A hydraulic rotary drive has a vane with a sliding seal round three of its edges. This part lies under that seal and presses it outward before oil pressure builds up.

- Datum: the drive's axis and the vane's mid-height.
- The vane's U-shaped groove is 6.05 mm wide. It begins at radius 45 mm; its floor lies at radius 61 mm along the tip and 19 mm from mid-height along both ends.
- The seal's inner faces lie at radius 63.45 mm and 21.5 mm from mid-height, with 2.5 mm radii in the two corners.
- Mineral hydraulic oil at up to 210 bar, from either side.
- The part doesn't slide, but must follow the seal as it wears.
- Leave it room to deform within the groove.
- Six a year.

The part has to be a spring that fills an awkward U, so I use nitrile rubber, which stands mineral oil. It has one thickness throughout and is cut from 4 mm sheet; six a year don't justify a mould.

The space under the seal is 2.5 mm high at the ends and 2.45 mm at the tip. I make the strip 2.9 mm high, which squeezes it by about 15%. The extra height all goes toward the groove's floor, so the outer outline still matches the seal. Its two outer corners have the seal's 2.5 mm radius. The legs are also 0.4 mm too long and press on the groove's ends.

Squeezed rubber must go somewhere. Cut from 5 mm sheet, the strip's section would be 2.9 × 5 = 14.5 mm², in a space of 2.5 × 6.05 = 15.1 mm² at the ends and 14.8 mm² at the tip. The bulge would use up most of the 1.05 mm beside it: only 4% of the space would stay free at the ends and 2% at the tip. Nitrile can swell by several per cent in mineral oil, and sheet that is 0.3 mm too thick would already make 15.4 mm². The strip could then fill the groove solid, force the seal hard against its bore and keep oil from its own flank.

So I make the strip 4 mm thick: its section is 2.9 × 4 = 11.6 mm², which leaves over a fifth of the space free. Even sheet that is 0.3 mm too thick and swells by 10% makes only 2.9 × 4.3 × 1.1 = 13.7 mm², which still fits.

The part in build123d (millimetres):

```python
"""Base vane cushion, drawn flat: x is the radius from the drive's axis, y the height from the vane's middle, and one face lies on z = 0."""

import math
from dataclasses import dataclass
from build123d import *

Z = Vector(0, 0, 1)
ENCODER_GAP = 1.5
PRESSURE = 21  # N/mm2


@dataclass(frozen=True)
class Seal:
    """A moving seal's groove, and the cord of its rubber."""

    deep: float
    wide: float
    cord: float


SLIPPER = Seal(3.75, 3.2, 2.62)


@dataclass(frozen=True)
class Bearing:
    """A taper roller bearing."""

    number: int
    bore: float
    outside: float
    width: float
    cup: float
    grams: float
    cage: tuple  # the room that it needs behind the cup: diameter, depth


@dataclass(frozen=True)
class VaneUnit:
    """A single-vane actuator along z, its chamber about z = 0, its ports at -x, its output at +z."""

    hub: float
    bore: float
    width: float
    swing: float  # either way from the middle
    wall: float
    length: float  # of an end housing
    outside: float
    band: float
    register: float
    tie_circle: float
    tie_angles: tuple
    tie: int
    tie_length: float
    tie_seat: float  # what the rear housing keeps under the heads
    front: Bearing
    rear: Bearing
    nut: tuple  # thread, pitch, outside, height
    teeth: int  # of the spline
    collar: float
    web: float
    cover: float
    flange: float
    flange_circle: float
    flange_screw: int
    flange_angles: tuple
    dowel_angles: tuple
    dowel: tuple  # of the abutment: diameter, length
    vent: float  # the angle of the screw that lets the air out of the rear bearing
    drain: float = 0  # the angle of the way that joins both bearings to the compensator
    seal: Seal = SLIPPER

    half = property(lambda u: u.width / 2)
    end = property(lambda u: u.half + u.length)
    front_track = property(lambda u: u.front.bore - 2)  # where the shaft seals run
    rear_track = property(lambda u: u.rear.bore + 2)
    spline = property(lambda u: (SPLINE_MODULE * (u.teeth + 2), 1 - u.half, u.half - 10))  # outside, start, end
    shoulder = property(lambda u: u.half + u.wall + u.front.width)
    back = property(lambda u: u.half + u.wall + u.rear.width)
    tail = property(lambda u: round(u.back + u.nut[3] + 1))
    room = property(lambda u: u.tail + ENCODER_GAP - u.end)  # the nut's room in the piece behind
    under = property(lambda u: u.end + u.web + 1)  # the flange's back
    face = property(lambda u: u.end + u.cover + 1 + FLANGE_SEAT)
    torque = property(lambda u: round(PRESSURE * u.width * (u.bore**2 - u.hub**2) / 8000))  # N m


FLANGE_SEAT = 2
SPLINE_MODULE = 1
SEAL_T = 6
SEAL_H = 2.5
CUSHION_T = 4  # leaves over a fifth of the groove's space free, for the rubber to bulge and swell
CUSHION_H = 2.5
CUSHION_SQUEEZE = 0.4
HUB_SEAL_LAP = 1
TEN = tuple(35 * k - 157.5 for k in range(10))
BASE = VaneUnit(hub=92, bore=132, width=48, swing=60, wall=18, length=46, outside=190, band=196, register=180, tie_circle=162, tie_angles=TEN, tie=12, tie_length=150, tie_seat=30,
                front=Bearing(32014, 70, 110, 25, 19, 840, (98, 5)), rear=Bearing(30212, 60, 110, 23.75, 19, 880, (96, 4)), nut=(60, 2, 80, 11), teeth=65, collar=84, web=9, cover=28,
                flange=136, flange_circle=104, flange_screw=12, flange_angles=tuple(15 + 60 * k for k in range(6)), dowel_angles=(165, 345), dowel=(8, 65), vent=0)


def outline(*points):
    """A flat figure through corners (x, y) or (x, y, radius)."""
    with BuildSketch() as figure:
        Polygon(*[p[:2] for p in points], align=None)
        for p in points:
            if len(p) > 2:
                fillet(figure.vertices().sort_by_distance((*p[:2], 0))[0], p[2])
    return figure.sketch


def seal_root(u):
    return u.hub / 2 - HUB_SEAL_LAP


def seal_tip(u):
    """Both edges of a seal's face bear on the bore."""
    return round(math.sqrt(u.bore**2 - SEAL_T**2) / 2 + 0.02, 2)


def seal_outline(root, tip, half, deep, radius=0):
    """A U that is open toward the hub."""
    corner = (radius,) if radius else ()
    return outline((root, -half), (tip, -half), (tip, half), (root, half), (root, half - deep), (tip - deep, half - deep, *corner), (tip - deep, deep - half, *corner), (root, deep - half))


u = BASE

root, tip, half, deep = seal_root(u) - CUSHION_SQUEEZE, seal_tip(u) - SEAL_H, u.half - SEAL_H, CUSHION_H + CUSHION_SQUEEZE
with BuildPart() as cushion:
    extrude(seal_outline(root, tip, half, deep), CUSHION_T, Z)
    fillet(cushion.edges().filter_by(Axis.Z).group_by(Axis.X)[-1], SEAL_H)

result = cushion.part
```
